- Job: the removable belly cover of a small four-rotor drone. It closes the power-wiring bay and carries sensors on test.
- Datum: the hub's centre, seen from above, x forward.
- Held by four M3 tapped spacers, 5.5 mm across flats, 63 mm from the centre on the x and y axes.
- Payload below: 150 g on four M4 holes, on a 112 mm square about the centre. A hard landing triples the load.
- Above, in a bay 12 mm high: a 52 mm square power board at the centre, and four speed controllers centred at (36, -31) and its quarter turns. All of them need air.
- An aerial 8.4 mm thick hangs past at (-58, 38).
- It comes off whenever the wiring is serviced.
- Dry hall, 10 to 35 °C. One a year.

The load is small: 0.15 x 9.81 x 3 = 4.4 N in a hard landing, or 1.1 N at each payload hole. A flat plate does it. I rout it from 2 mm FR4, which can't short the power board above if a lead comes loose.

The outline follows the eight fixing points. Four tongues reach the spacers at 63 mm, and four ears between them carry 4.5 mm holes for the M4 payload screws. The ears keep at least 2.7 mm of laminate round each hole. Between tongue and ear the edge steps back, and the aerial hangs in one of those bays without touching.

Five holes let air in, one of 24 mm under the power board and one of 12 mm under each speed controller. Nothing in the bay is fixed to the plate, so four screws free it.

CAD program (CadQuery, mm):

```python
"""Base plate."""

import math
import cadquery as cq

M3_CLEAR = 3.4
ARM_ANGLES = (0, 270, 180, 90)
ROOT_BOLTS = (21, 63)
HUB_T = 2
EAR = 56
BASE_QUARTER = ((69, 7, 4), (49, 22, 15), (49, 41, 8), (EAR + 7, EAR, 4.5), (EAR, EAR + 7, 4.5), (41, 49, 8), (22, 49, 15), (7, 69, 4))
BASE_VENT_AT, BASE_VENT_D = 37, 12


def rounded(corners, thickness):
    """A flat plate with its outline through corners (x, y, radius)."""
    body = cq.Workplane("XY").polyline([c[:2] for c in corners]).close().extrude(thickness)
    for radius in sorted({c[2] for c in corners}):
        edges = [
            body.edges(cq.selectors.NearestToPointSelector((x, y, thickness / 2))).val()
            for x, y, r in corners
            if r == radius
        ]
        body = body.newObject(edges).fillet(radius)
    return body


def turned(x, y, angle):
    """A point swung about the z axis."""
    cos, sin = math.cos(math.radians(angle)), math.sin(math.radians(angle))
    return round(x * cos - y * sin, 6), round(x * sin + y * cos, 6)


def fourfold(quarter):
    """Corners repeated at each arm."""
    return [(*turned(x, y, angle), r) for angle in sorted(ARM_ANGLES) for x, y, r in quarter]


plate = (
    rounded(fourfold(BASE_QUARTER), HUB_T)
    .faces(">Z")
    .workplane(origin=(0, 0, 0))
    .polarArray(ROOT_BOLTS[1], 0, 360, 4)
    .hole(M3_CLEAR)
)
for at, d in ((BASE_VENT_AT, BASE_VENT_D), (EAR, 4.5)):
    plate = plate.rarray(2 * at, 2 * at, 2, 2).hole(d)
plate = plate.pushPoints([(0, 0)]).hole(2 * BASE_VENT_D)  # air for the power board

result = plate
```
